A cap closes the outside of a mower's drive wheel, keeps grass off the axle nut and comes off for service. Distances are outward from the wheel web's outer face, radii from the axle. The web is 3 mm thick and has five windows, 10.6 mm wide, from radius 83.2 to 87.75. The axle's end stands 12 mm out. A coloured trim, which only the cap holds in place, lies in between: spokes up to 9.6 mm, an outer ring from radius 88.5, and five lozenges that rise to 16 mm and must show, from radius 22 to 74 and 16 mm wide, midway between the windows. Expect sun, stones and hedges. Two go on each mower, so 60,000 a year.

The cap is seen, sunlit and sprung into place, which ASA can do; it is injection moulded about 2.4 mm thick, with facets that give the flat disc some depth.

Five hooks reach through the windows and catch behind the web. Each is 10 mm wide where it enters the web, nearly 2 mm thick at its root and 12.6 mm long up to the back of its barb. To enter, it bends by 0.65 mm, a strain of 1.5 x 1.85 x 0.65 / 12.6² = 1.1 %. The backs of the barbs slope at 45 degrees, so a pull releases them again, and a notch 8 mm wide in the edge takes a blade to start it.

Five openings fit the lozenges with 0.25 mm all round. The middle keeps 3.6 mm clear of the axle's end. With its edge inside the trim's ring, the cap has little that a twig can lift.

The part in CadQuery (millimetres):

```python
"""Wheel cover. z runs outward along the axle, and the web's outer face lies at z = 18."""

import math
import cadquery as cq

THIN = 2.4  # small covers
SHUT_DRAFT = 3.5  # where steel shuts on steel
WEB_Z = (15, 18)
TRIM_Z = (25.4, 27.6, 35)  # back, face of the spokes, face of the ring
ACCENTS = 5
ACCENT = [(22, 3), (53, 8), (74, 3.8)]  # radius and half width along an accent
COVER_R = 87.7
COVER_Z = (30, 34, 41, 36)  # floor of the pockets, edge, ridge, hub
COVER_STAR = (82, 56)  # ridge at the accents and between them
HOOK = (10, 2, 0.7)  # width, thickness, barb, whose back slopes at 45 degrees
PRY_NOTCH = (8, 3, 172)  # for a blade, beside one hook: width, depth, angle
UP = (0, 0, 1)
BACK = (1, 0, 0)


def tan(degrees):
    return math.tan(math.radians(degrees))


def polar(radius, degrees):
    return radius * math.cos(math.radians(degrees)), radius * math.sin(math.radians(degrees))


def mirrored(half):
    """A whole outline from its half at +y."""
    return [*half, *((x, -y) for x, y in reversed(half))]


def outline(corners, inset=0.0):
    """The corners of a closed outline, drawn in by inset."""
    points = [cq.Vector(x, y) for x, y in corners]
    turn = math.copysign(1, sum(a.cross(b).z for a, b in zip(points, points[1:] + points[:1])))
    drawn = []
    for k, p in enumerate(points):
        a, b = (p - points[k - 1]).normalized(), (points[(k + 1) % len(points)] - p).normalized()
        inward = cq.Vector(-a.y - b.y, a.x + b.x) * turn
        p = p + inward * (inset / (1 + a.dot(b)))
        drawn.append((p.x, p.y))
    return drawn


def stack(corners, root, tip):
    """A solid ruled between two levels (height, inset) of one outline."""
    return (
        cq.Workplane("XY", origin=(0, 0, root[0]))
        .polyline(outline(corners, root[1])).close()
        .workplane(offset=tip[0] - root[0])
        .polyline(outline(corners, tip[1])).close()
        .loft(ruled=True)
    )


def turned(profile):
    """A profile of (radius, height) revolved about the axle."""
    return cq.Workplane("XZ").polyline(profile).close().revolve(360, (0, 0, 0), (0, 1, 0))


def around(body, count, first=0.0):
    return body.newObject([body.val().rotate((0, 0, 0), UP, first + 360 * k / count) for k in range(count)])


def polygon_face(points):
    return cq.Face.makeFromWires(cq.Wire.makePolygon(points, close=True))


def cover_relief(depth):
    """All that lies behind the wheel cover's faceted face, lowered by depth."""
    floor, edge, ridge, hub = (z - depth for z in COVER_Z)
    star = [polar(COVER_STAR[k % 2], 180 * k / ACCENTS) for k in range(2 * ACCENTS)]
    centre = [polar((15, 18)[k % 2], 180 * k / ACCENTS) for k in range(2 * ACCENTS)]
    dish = turned([(0, 5), (COVER_R + 2, 5), (COVER_R + 2, edge), (COVER_R - 3, edge), (COVER_STAR[1] - 6, ridge + 1), (0, ridge + 1)])
    heights = [edge + 0.5 if k % 2 == 0 else ridge - 0.8 for k in range(2 * ACCENTS)]
    outer = [cq.Vector(*p, z) for p, z in zip(star, heights)]
    inner = [cq.Vector(*p, hub - 3) for p in centre]
    wide = [i + (o - i) * 1.5 for o, i in zip(outer, inner)]
    lid = [cq.Vector(p.x, p.y, 60) for p in wide]
    faces = [polygon_face(inner), polygon_face(lid)]
    for k in range(2 * ACCENTS):
        a, b = (k, k - 1) if k % 2 else (k - 1, k)
        faces += [polygon_face(p) for p in ([inner[a], wide[a], wide[b]], [inner[a], wide[b], inner[b]], [wide[a], wide[b], lid[b], lid[a]])]
    facets = cq.Solid.makeSolid(cq.Shell.makeShell(faces))
    pocket = stack(mirrored(ACCENT), (floor, -1.6 - depth * 0.5), (floor + 12, -11.5 - depth * 0.5))
    other_pockets = pocket.newObject(around(pocket, ACCENTS).vals()[1:])
    knob = stack(
        [polar(19 - depth * 0.6, 180 / ACCENTS + 360 * k / ACCENTS) for k in range(ACCENTS)],
        (floor - 1, 0),
        (hub, (hub - floor + 1) * tan(28)),
    )
    return dish.cut(facets).cut(pocket).cut(other_pockets).union(knob)


def pry_notch():
    wide, deep, angle = PRY_NOTCH
    height = COVER_Z[2] - TRIM_Z[1]
    flare = height * tan(SHUT_DRAFT)
    root = cq.Sketch().rect(deep + 4, wide).vertices().fillet(1)
    tip = cq.Sketch().rect(deep + 4 + 2 * flare, wide + 2 * flare).vertices().fillet(1 + flare)
    return (
        cq.Workplane("XY", origin=(COVER_R + (4 - deep) / 2, 0, TRIM_Z[1]))
        .placeSketch(root, tip.moved(cq.Location(cq.Vector(0, 0, height))))
        .loft(ruled=True)
        .rotate((0, 0, 0), UP, angle)
    )


def hook_sides():
    """A hook tapers from its root, and has its width where it enters the rim's web."""
    half = [(z, HOOK[0] / 2 + (z - WEB_Z[1]) * tan(SHUT_DRAFT)) for z in (5, TRIM_Z[1])]
    return cq.Workplane(cq.Plane(origin=(80, 0, 0), xDir=UP, normal=BACK)).polyline(mirrored(half)).close().extrude(15)


def make_wheel_cover():
    _, thick, barb = HOOK
    catch = WEB_Z[0] - 0.05
    base = cq.Vector(0, 0, TRIM_Z[1])
    rim = cq.Solid.makeCone(COVER_R - 0.15, COVER_R - 0.4, 15, base, cq.Vector(*UP))
    cavity = cq.Solid.makeCone(COVER_R - thick, COVER_R - thick - 0.25, 15, base, cq.Vector(*UP))
    accent = cq.Workplane("XY", origin=(0, 0, 26)).polyline(outline(mirrored(ACCENT), -0.25)).close().extrude(8)
    cover = (
        cover_relief(0).intersect(rim)
        .cut(cover_relief(THIN).intersect(cavity))
        .cut(around(accent, ACCENTS))
        .cut(turned([(9.2, COVER_Z[3]), (9.5, COVER_Z[3] - 0.5), (10.1, COVER_Z[3] - 0.5), (10.4, COVER_Z[3])]))
        .cut(pry_notch())
    )
    # snap hooks
    hook = turned([
        (COVER_R - thick, TRIM_Z[1]),
        (COVER_R - thick + 0.3, catch - 4.6),
        (COVER_R - 0.4, catch - 4.6),
        (COVER_R + barb, catch - barb - 0.7),
        (COVER_R + barb, catch - barb),
        (COVER_R, catch),
        (COVER_R - 0.15, TRIM_Z[1]),
    ]).intersect(hook_sides())
    return cover.union(around(hook, ACCENTS, 180 / ACCENTS))


result = make_wheel_cover()
```
